Behind a robot's tool flange, a pair of angular contact bearings sits in a blind-looking bore that is in fact open at the rear. One part must clamp the bearings' outer rings and close the oil room.

Levels count from the bearings' rear face, outward.
- Bearings 17 × 30 mm; the inner rings are 21 mm across outside, the outer rings 26 mm inside.
- The bore has an M32 × 1.5 thread from 4 to 12 mm, where the housing ends.
- A washer of 22 mm diameter turns with the inner rings, up to 2 mm. On it sits a screw head of 10 mm diameter, up to 8 mm.
- Axial push up to 950 N.
- The housing swings inside a fork: nothing may stand higher than 17 mm.
- Oil inside, coolant outside.
- 1,500 a year.

One screwed plug can do both jobs if it presses only on the outer rings and stays clear of all that turns. It is turned from C45 and zinc plated against the coolant.

Its nose is a ring, 29.5 mm outside and 24 mm inside, so it bears on the outer rings and misses the inner ones. Inside, the bore steps to fit over the turning parts: 24 mm wide to 3 mm deep for the washer, then 18 mm wide to 9 mm for the screw head, each with 1 mm of air over it. A 3 mm floor closes the end.

The thread is 7.5 mm long; 950 N hardly loads it. Thread lock keeps it set and seals it.

The plug ends flush with the housing, 5 mm inside the limit. Two 3 mm holes on a 24 mm circle take a pin spanner.

CAD program (build123d, mm):

```python
"""Tail plug. z runs outward from the axis on which the housing swings: the bearings' rear face, level 0 of the brief, lies at z = 41, and the housing ends at z = 53."""

import math
from typing import NamedTuple
from build123d import *

STOCK = 3  # machining stock on castings
LEAD_IN = 0.5
O_RING_LEAD_IN = (1.6, 30)  # depth and angle of the mouth of a bore that an O-ring enters
PITCH = {3: 0.5, 4: 0.7, 5: 0.8, 6: 1, 8: 1.25, 10: 1.5, 12: 1.75, 16: 2, 20: 1.5, 32: 1.5, 36: 1.5}
DRILL_POINT = 140


def spot(way, level, at=(0, 0)):
    return Vector({"X": (level, *at), "Y": (at[0], level, at[1]), "Z": (*at, level)}[way[-1]])


def sign(way):
    return 1 if way[0] == "+" else -1


def facing(way, level=0, at=(0, 0)):
    return Plane(spot(way, level, at), x_dir=(0, 1, 0) if way[1] == "X" else (1, 0, 0), z_dir=spot(way, sign(way)))


def polar(radius, angle, at=(0, 0)):
    return at[0] + radius * math.cos(math.radians(angle)), at[1] + radius * math.sin(math.radians(angle))


def circle_of(count, pcd, start=0, at=(0, 0), step=None):
    return [polar(pcd / 2, start + k * (step or 360 / count), at) for k in range(count)]


def disc(radius, at=(0, 0)):
    return [(*at, radius)]


def outline(corners):
    if len(corners) == 1:
        return Wire([Edge.make_circle(corners[0][2], Plane((*corners[0][:2], 0)))])
    pairs = list(zip(corners, corners[1:] + corners[:1]))
    normals = [math.degrees(math.atan2(b[1] - a[1], b[0] - a[0]) - math.acos((a[2] - b[2]) / math.dist(a[:2], b[:2]))) for a, b in pairs]
    edges = []
    for k, (a, b) in enumerate(pairs):
        sweep = (normals[k] - normals[k - 1]) % 360 - (360 if a[2] < 0 else 0)
        edges.append(Edge.make_three_point_arc(*(polar(a[2], normals[k - 1] + sweep * part, a) for part in (0, 0.5, 1))))
        edges.append(Edge.make_line(polar(a[2], normals[k], a), polar(b[2], normals[k], b)))
    return Wire(edges)


def section(axis, corners, level):
    return Face(facing({"X": "+X", "Y": "-Y", "Z": "+Z"}[axis], level) * outline(corners))


def half_section(points):
    """A face from (radius, level) points; a third number rounds that corner."""
    face = Face(Wire.make_polygon([(p[0], p[1]) for p in points]))
    for p in points:
        if len(p) > 2:
            face = face.fillet_2d(p[2], [face.vertices().sort_by_distance((p[0], p[1], 0))[0]])
    return face


def spin(axis, points, at=(0, 0), mode=Mode.ADD):
    """A half section revolved about a line along the axis."""
    frame = facing("+" + axis, 0, at)
    sketch = frame * (Rot(0, 0, 37) * (Plane.XZ * half_section(points)))
    return revolve(sketch, Axis(frame.origin, frame.z_dir), mode=mode)


class Flat(NamedTuple):
    """A milled floor at a level, with all that stands up to a height above it taken away."""
    way: str
    level: float
    corners: list
    height: float = 2 * STOCK
    free: bool = False  # nothing round it stands higher


class Seat(NamedTuple):
    """A stepped bore from a level: (diameter, depth, and the name of a fit) in turn. The mouth has a lead-in."""
    way: str
    level: float
    at: tuple
    steps: list
    height: float = 0
    o_ring: bool = False

    @property
    def mouth(self):
        return O_RING_LEAD_IN if self.o_ring else (LEAD_IN, 45)


class Holes(NamedTuple):
    """Holes from a level: drilled, reamed or tapped, under a counterbore (diameter, height above that level)."""
    way: str
    level: float
    points: list
    kind: str
    d: float
    depth: float
    through: bool = False
    sink: tuple = None


def drilled_depth(h):
    return h.depth + (0 if h.through else {"tap": 2.5 * PITCH.get(h.d, 0), "ream": 1.5, "drill": 0}[h.kind])


def drill_size(h):
    return {"tap": round(h.d - PITCH.get(h.d, 0) + 0.01, 1), "ream": round(h.d - 0.2, 1), "drill": h.d}[h.kind]


def cutter(feature):
    """What a feature takes away, as solids."""
    f = feature
    if isinstance(f, Flat):
        return [Solid.extrude(section(f.way[1], f.corners, f.level), spot(f.way, sign(f.way) * f.height))]
    if isinstance(f, Seat):
        top, angle = f.mouth
        r = f.steps[0][0] / 2 + top * math.tan(math.radians(angle))
        points = [(0, f.height), *([(r, f.height)] if f.height else []), (r, 0)]
        for d, depth, *_ in f.steps:
            points, top = points + [(d / 2, -top), (d / 2, -depth)], depth
        points, places = points + [(0, -top)], [f.at]
    else:
        core, deep = drill_size(f) / 2, drilled_depth(f)
        points = [(0, f.sink[1]), (f.sink[0] / 2, f.sink[1]), (f.sink[0] / 2, 0)] if f.sink else [(0, 0)]
        points += [(f.d / 2 + 0.3, 0), (f.d / 2, -0.3)] if f.kind == "ream" else [(f.d / 2, 0)]
        points += [(f.d / 2, -f.depth)] + ([(core, -f.depth), (core, -deep)] if deep > f.depth else [])
        points, places = points + [(0, -deep - (0 if f.through else core / math.tan(math.radians(DRILL_POINT / 2))))], f.points
    tool = Solid.revolve(Plane.XZ * half_section(points), 360, Axis.Z)
    return [facing(f.way, f.level, p) * (Rot(0, 0, 23) * tool) for p in places]


def machine(*features, frame=Pos()):
    for feature in features:
        add([frame * solid for solid in cutter(feature)], mode=Mode.SUBTRACT)


class Turned(NamedTuple):
    """A lathe piece along z from start: its outside and its bore as (diameter, z where that step ends); diameter 0 is solid."""
    start: float
    outside: list
    bore: list = ()
    edge: float = LEAD_IN


def turned_section(t):
    """The half section of a lathe piece, its outside corners broken."""
    def wall(steps):
        starts = [t.start] + [s[1] for s in steps]
        return [p for s, z in zip(steps, starts) for p in ((s[0] / 2, z), (s[2] / 2 if len(s) > 2 else s[0] / 2, s[1]))]
    sharp = wall(t.outside) + wall(t.bore or [(0, t.outside[-1][1])])[::-1]
    sharp = [Vector(p) for k, p in enumerate(sharp) if p != sharp[k - 1]]
    points = []
    for a, p, b in zip(sharp[-1:] + sharp, sharp, sharp[1:] + sharp[:1]):
        edge = min(t.edge, (p - a).length / 2.5, (b - p).length / 2.5)
        square = p.X > 0 and (p - a).normalized().cross((b - p).normalized()).Z > 0.99
        points += [p + (a - p).normalized() * edge, p + (b - p).normalized() * edge] if square and edge > 0.15 else [p]
    return [(p.X, p.Y) for p in points]


def turn(t, axis="Z"):
    return spin(axis, turned_section(t))


def recess(g):
    spin("Z", [(g.floor / 2, g.start), (g.outside / 2 + 1, g.start), (g.outside / 2 + 1, g.end), (g.floor / 2, g.end)], mode=Mode.SUBTRACT)


def flank(t, virtual=None):
    """(radius, half angle of the tooth) from root to tip of a 20 degree involute."""
    count, pressure = virtual or t.count, math.radians(20)
    pitch = t.module * count / 2
    base, root, tip = pitch * math.cos(pressure), pitch - t.module * (1.25 - t.shift), pitch + t.module * (1 + t.shift)
    half = (t.module * (math.pi / 2 + 2 * t.shift * math.tan(pressure)) - t.backlash) / (2 * pitch) + math.tan(pressure) - pressure
    low = max(base, root)
    radii = ([root] if root < base - 0.05 else []) + [low + (tip - low) * k / 4 for k in range(5)]
    return [(r, math.degrees(half - math.tan(a := math.acos(min(base / r, 1))) + a)) for r in radii]


def hob(t):
    """Turns the rim of the blank in hand into spur teeth; a tooth stands on +x."""
    side, step, rim = flank(t), 360 / t.count, []
    for k in range(t.count):
        up, down = [polar(r, k * step - a) for r, a in side], [polar(r, k * step + a) for r, a in side]
        rim += [Edge.make_three_point_arc(*points[-5::2]) for points in (up, down)] + [Edge.make_line(*points[:2]) for points in (up, down) if len(side) > 5]
        rim += [Edge.make_line(up[-1], down[-1]), Edge.make_line(down[0], polar(side[0][0], (k + 1) * step - side[0][1]))]
    under = side[0][0] - 0.6
    spin("Z", [(under, t.start), (t.tip, t.start), (t.tip, t.end), (under, t.end)], mode=Mode.SUBTRACT)
    extrude(Pos(0, 0, t.start) * Face(Wire(rim), [outline(disc(under))]), t.end - t.start, dir=(0, 0, 1))


def keyway(key, start, end):
    extrude(Pos(0, -key.width / 2, start) * Face(Wire.make_polygon([(0, 0), (key.roof, 0), (key.roof, key.width), (0, key.width)])), end - start, dir=(0, 0, 1), mode=Mode.SUBTRACT)


TILT_TAIL = 53
TAIL_END = 41
TAIL_PLUG = Turned(TAIL_END, [(29.5, TILT_TAIL - 7.5), (32, TILT_TAIL)], [(24, 44), (18, 50), (0, TILT_TAIL)])
TAIL_PLUG_HOLES = Holes("+Z", TILT_TAIL, circle_of(2, 24), "drill", 3, 3)


def turned(t, *features, teeth=None, key=None, grooves=()):
    with BuildPart() as p:
        turn(t)
        for groove in grooves:
            recess(groove)
        if teeth:
            hob(teeth)
        if key:
            keyway(key, t.start, t.outside[-1][1])
        machine(*features)
    return p.part


result = turned(TAIL_PLUG, TAIL_PLUG_HOLES)
```
